- A power-off brake has to stand behind a frameless motor, on the same axis, and hold 6 N m.
- Datum: the outer face of the motor's stator, which is 119.96 mm across. The motor's housing covers its outside up to 14 mm below this face.
- Stator bolts: six M3 on a 111 circle, the first at 30 degrees. They run through the stator into the housing and may hold this part too.
- Brake: 83.96 across, 15 thick, six M3 through holes on a 76 circle, the first at 0 degrees. Its mounting face belongs 5 mm above the datum.
- On the axis turn a 42 mm hub, which passes through, a 52 mm nut that ends 1 mm below the datum, and the motor's rotor, 79 mm across, which ends 2 mm below it.
- A 4 mm motor lead comes out at radius 51, -60 degrees.
- Inside a closed cover, -20 to +55 °C.
- 12 needed a year.

Stator and brake must share one axis, so I turn both of their seats on one piece of 6061-T6. On one side a 5 mm deep rim slips over the stator's outside. On the other a 2 mm deep recess of 84 takes the brake.

The load is small: 6 N m at the brake's screw circle is 6 / 0.038 = 158 N over six screws. The floor under the brake is 5 mm thick, which sets the brake's height and gives ten turns of M3 thread. The brake's screws are 15 + 5 = 20 mm long and end flush with the floor; they must be no longer, as the rotor turns 2 mm below. Outside the brake's rim the plate is 4 mm, and the stator's own bolts clamp it through 3.4 mm holes, so it needs no fixings of its own.

The bore is 56 mm, 2 clear of the nut all round in case the two come closer than drawn. The motor lead passes an 8 mm hole between the brake's rim and the bolt circle.

CAD program (CadQuery, mm):

```python
"""Brake seat. Centred on the stator and held by its bolts; the brake stands in its rim.
The datum, the stator's outer face, is at z = 259; the brake is on the +z side."""

import math
import cadquery as cq

CLEAR = {2: 2.4, 2.5: 2.9, 3: 3.4, 4: 4.5, 5: 5.5, 6: 6.6, 8: 9}
LEAD_IN = 0.5


def polar(r, degrees):
    return r * math.cos(math.radians(degrees)), r * math.sin(math.radians(degrees))


def bolt_circle(count, d, start=0):
    return [polar(d / 2, start + 360 * k / count) for k in range(count)]


NUT_D = 52
EL_STATOR_D = 120
EL_STATOR_AT = 229
EL_STATOR_H = 30
EL_STATOR_BOLTS = bolt_circle(6, 111, 30)
EL_STATOR_END, EL_LEAD, EL_LEAD_D = EL_STATOR_AT + EL_STATOR_H, polar(51, -60), 8
BRAKE_D = 84
BRAKE_AT = EL_STATOR_END + 5
BRAKE_SCREWS = bolt_circle(6, 76)
BRAKE_SEAT_T = 4

# (diameter, z) corners of the turned section
BRAKE_SEAT = [(NUT_D + 4, EL_STATOR_END), (EL_STATOR_D, EL_STATOR_END), (EL_STATOR_D, EL_STATOR_END - 5), (EL_STATOR_D + 6, EL_STATOR_END - 5), (EL_STATOR_D + 6, EL_STATOR_END + BRAKE_SEAT_T),
              (BRAKE_D + 6, EL_STATOR_END + BRAKE_SEAT_T), (BRAKE_D + 6, BRAKE_AT + 2), (BRAKE_D, BRAKE_AT + 2), (BRAKE_D, BRAKE_AT), (NUT_D + 4, BRAKE_AT)]

# outside square corners get the lead-in: the bore, the outer rim and both end faces
OUTSIDE_CORNERS = (
    cq.selectors.RadiusNthSelector(0)
    + cq.selectors.RadiusNthSelector(-1)
    + cq.selectors.StringSyntaxSelector("<Z or >Z")
)

seat = (
    cq.Workplane("XZ")
    .polyline([(d / 2, z) for d, z in BRAKE_SEAT])
    .close()
    .revolve(360, (0, 0, 0), (0, 1, 0))
    .edges("%CIRCLE")
    .edges(OUTSIDE_CORNERS)
    .chamfer(LEAD_IN)
)

result = (
    seat.copyWorkplane(cq.Workplane("XY", origin=(0, 0, BRAKE_AT)))
    .pushPoints(EL_STATOR_BOLTS)
    .hole(CLEAR[3])
    .pushPoints([EL_LEAD])
    .hole(EL_LEAD_D)
    .pushPoints(BRAKE_SCREWS)
    .hole(3)
)
```
